A stabilised camera of 0.75 kg is held from below, and this part steadies it from above by tying its top to an upright post at one side. Datum is the post's M4 screw axis, level with the camera's top; x runs towards the camera and y to the rear. The post's top is 10 x 28 mm, with a 3 mm pin standing 6 mm up at y = 9. The camera's flat top spans x = 6.5 to 116.5. Its 1/4-20 UNC thread, 9 mm deep, lies at x = 93.5, y = 14 and takes a half-inch screw with a 10 mm head. For balancing, the camera slides 8 mm each way in y. A hard landing makes 22 N of its weight, and every gram must be swung by the gimbal motor. 40 a year, outdoors.

The part is an arm fixed at the post, and at worst it carries the camera alone: 22 N at 62 mm. To keep it light it is milled from 6061-T6 as an 8 mm plate hollowed from below, leaving a 1.5 mm roof and 2 mm rims. That channel, 30 mm wide, bends with about 20 MPa, so it has strength to spare and stays stiff.

Towards the camera screw it widens to 55 mm and is left solid over the last 19 mm. A slot there, 6.6 mm wide and 22.6 long, follows the 8 mm of sliding each way. The head sinks 2 mm into a wider slot, which leaves 6 mm under it, so a half-inch screw enters the camera by 6.7 mm and cannot touch the bottom.

At the post a 4.5 mm hole takes the M4 screw. A 3.1 mm hole over the pin stops the rail from swinging round it.

The model, in OpenSCAD:

```openscad
// Upper rail, drawn in its place in the gimbal: the brief's datum lies at x = -44.5, y = 0, z = 154.

$fn = 96;

CLEAR_4 = 4.5;
DOWEL_EYE = 3.1;
CUP_Z = -15;
LINK_T = 10;
GIMBAL_Z = 112;
TILT_X = -64.5;
CAMERA_TRIM = 8;
CAMERA = [110, 102, 75];
CAMERA_AT = [17, 0, GIMBAL_Z - 33];
CAMERA_TOP = CAMERA_AT[2] + CAMERA[2];
POST_X = [TILT_X - CUP_Z, TILT_X - CUP_Z + LINK_T];
POST_MID = (POST_X[0] + POST_X[1]) / 2;
POST_KEY = 9;
RAIL_Y = 15;
RAIL_FLOOR = 1.5;
RAIL_EYE = 2.5;
SHOE_X = 30;
CAMERA_SCREWS = [[SHOE_X, 22], [49, 14]];  // 1/4-20 UNC, below and above
CAMERA_HOLE = 6.6;
CAMERA_HEAD = 11;
CAMERA_SUNK = 2;
TOP_RAIL_T = 8;
TOP_RAIL_END = 59;
TOP_PLATE_FROM = 16;
TOP_PLATE_Y = 40;
eps = 0.01;

// A polygon with its outer and inner corners rounded.
module outline(points, outer, inner) {
    offset(r = outer) offset(delta = -outer)
        offset(r = -inner) offset(delta = inner)
            polygon(points);
}

// A hole down through the whole rail.
module drill(at, d) {
    translate([at[0], at[1], CAMERA_TOP - eps])
        cylinder(d = d, h = TOP_RAIL_T + 2 * eps);
}

// A slot along y in which the screw has so much travel each way.
module camera_slot(width) {
    translate(CAMERA_SCREWS[1])
        hull()
            for (y = [-CAMERA_TRIM, CAMERA_TRIM])
                translate([0, y]) circle(d = width);
}

top = CAMERA_TOP + TOP_RAIL_T;

difference() {
    translate([0, 0, CAMERA_TOP])
        linear_extrude(TOP_RAIL_T)
            outline([
                [POST_X[0], -RAIL_Y],
                [TOP_RAIL_END, -RAIL_Y],
                [TOP_RAIL_END, TOP_PLATE_Y],
                [TOP_PLATE_FROM, TOP_PLATE_Y],
                [TOP_PLATE_FROM, RAIL_Y],
                [POST_X[0], RAIL_Y]
            ], 2.5, 5.5);

    // Pocket, open below
    translate([0, 0, CAMERA_TOP - eps])
        linear_extrude(TOP_RAIL_T - RAIL_FLOOR + eps)
            outline([
                [POST_X[1] + 2, 2 - RAIL_Y],
                [40, 2 - RAIL_Y],
                [40, TOP_PLATE_Y - 2],
                [TOP_PLATE_FROM + 2, TOP_PLATE_Y - 2],
                [TOP_PLATE_FROM + 2, RAIL_Y - 2],
                [POST_X[1] + 2, RAIL_Y - 2]
            ], 3.5, 7.5);

    // Post screw and its dowel
    drill([POST_MID, 0], CLEAR_4);
    drill([POST_MID, POST_KEY], DOWEL_EYE);

    // Camera screw slot and the recess for its head
    translate([0, 0, CAMERA_TOP - eps])
        linear_extrude(TOP_RAIL_T + 2 * eps) camera_slot(CAMERA_HOLE);
    translate([0, 0, top - CAMERA_SUNK])
        linear_extrude(CAMERA_SUNK + eps) camera_slot(CAMERA_HEAD);

    // Eyes in the side wall
    for (u = [-17, 2])
        translate([u, -RAIL_Y - eps, CAMERA_TOP + 3.5])
            rotate([-90, 0, 0])
                cylinder(d = RAIL_EYE, h = RAIL_Y + eps);
}
```
